- Pivot pin between a demolition arm and its tool bracket; the tilt link's pin is the same. 300 a year.
- Datum: the bracket's outer face on the head side. The bracket measures 162 mm over its outsides; each side is 16 mm thick with a 25 mm hole.
- Between the sides turns a tube with a 28 mm bore. It holds two bronze bushes, bore 25, from 16.5 to 38 mm and from 124 to 145.5 mm.
- The pin must not turn in the bracket. A welded stop on the outer face offers a flat edge 13.3 mm from the axis.
- A 4 mm cap and an M10 × 20 screw with a 2 mm lock washer close the far end.
- Load 20 kN across the middle, reversing; greased by gun through an M6 nipple.

Each bush passes 10 kN to the pin 19 mm from the middle of the bracket's side: 190 Nm, or about 125 MPa in a 25 mm section. Tempered 42CrMo4 carries that with room for shocks. The shank is 24.95 mm, an easy running fit.

The head is 32 mm across and 5 thick, with a flat 13 mm from the axis. It meets the stop after 0.3 mm, so all turning happens in the bushes. The shank is 162.6 mm long, 0.6 more than the bracket: the cap seats on the pin and doesn't squeeze the sides together. An M10 thread, 24 deep, takes its screw.

Grease enters through the head and leaves by a 3 mm cross hole at 41 mm. That is just past the first bush, in the gap inside the tube, from which both bushes are fed.

The pin is turned from bar and zinc-plated against rust.

The model, in CadQuery:

```python
"""Tool pin."""

import cadquery as cq

PIN = 25
PIN_PLAY = 0.05
PIN_HEAD = 32
PIN_HEAD_H = 5
PIN_FLOAT = 0.6
PIN_THREAD = 24
PIN_FLAT = 3
GREASE_WAY, GREASE_CROSS, GREASE_AT, NIPPLE_THREAD = 5, 3, 35, 8
DOUBLER_T = 6
TOOL_CHEEK_OUT = 150
JAW_PIN = 60


def spin(profile):
    """Revolves corners (radius, z) about Z."""
    return cq.Workplane("XZ").polyline(profile).close().revolve(360, (0, 0), (0, 1))


def grease_way(mouth, outlet):
    """A thread M6 for the nipple, a drilling along the axis, and a cross hole to the gap between the bushes."""
    tapped_to, floor = mouth - NIPPLE_THREAD, outlet - GREASE_CROSS
    way = spin([(0, mouth), (3, mouth), (3, tapped_to), (GREASE_WAY / 2, tapped_to), (GREASE_WAY / 2, floor), (0, floor - 0.3 * GREASE_WAY)])
    cross = cq.Workplane("ZX").center(outlet, 0).circle(GREASE_CROSS / 2).extrude(JAW_PIN)
    return way.union(cross)


def headed_pin(grip, d=PIN, head=PIN_HEAD, head_h=PIN_HEAD_H, grease=GREASE_AT):
    """The head stands on z = 0. The shank is a little longer than the grip, so that the cap seats on it and doesn't bend the fork."""
    r, end = (d - PIN_PLAY) / 2, -PIN_FLOAT - grip
    body = spin([(0, end), (r - 1, end), (r, end + 1), (r, 0), (head / 2, 0), (head / 2, head_h - 1.5), (head / 2 - 1.5, head_h), (0, head_h)])
    thread = cq.Workplane("XY", origin=(0, 0, end)).circle(10 / 2).extrude(PIN_THREAD)
    flat = cq.Workplane("XY", origin=(head / 2 - PIN_FLAT, 0, 0)).box(head, 2 * head, head_h, centered=(False, True, False))
    return body.cut(thread).cut(flat).cut(grease_way(head_h, -grease))


result = headed_pin(TOOL_CHEEK_OUT + 2 * DOUBLER_T, grease=GREASE_AT + DOUBLER_T)
```
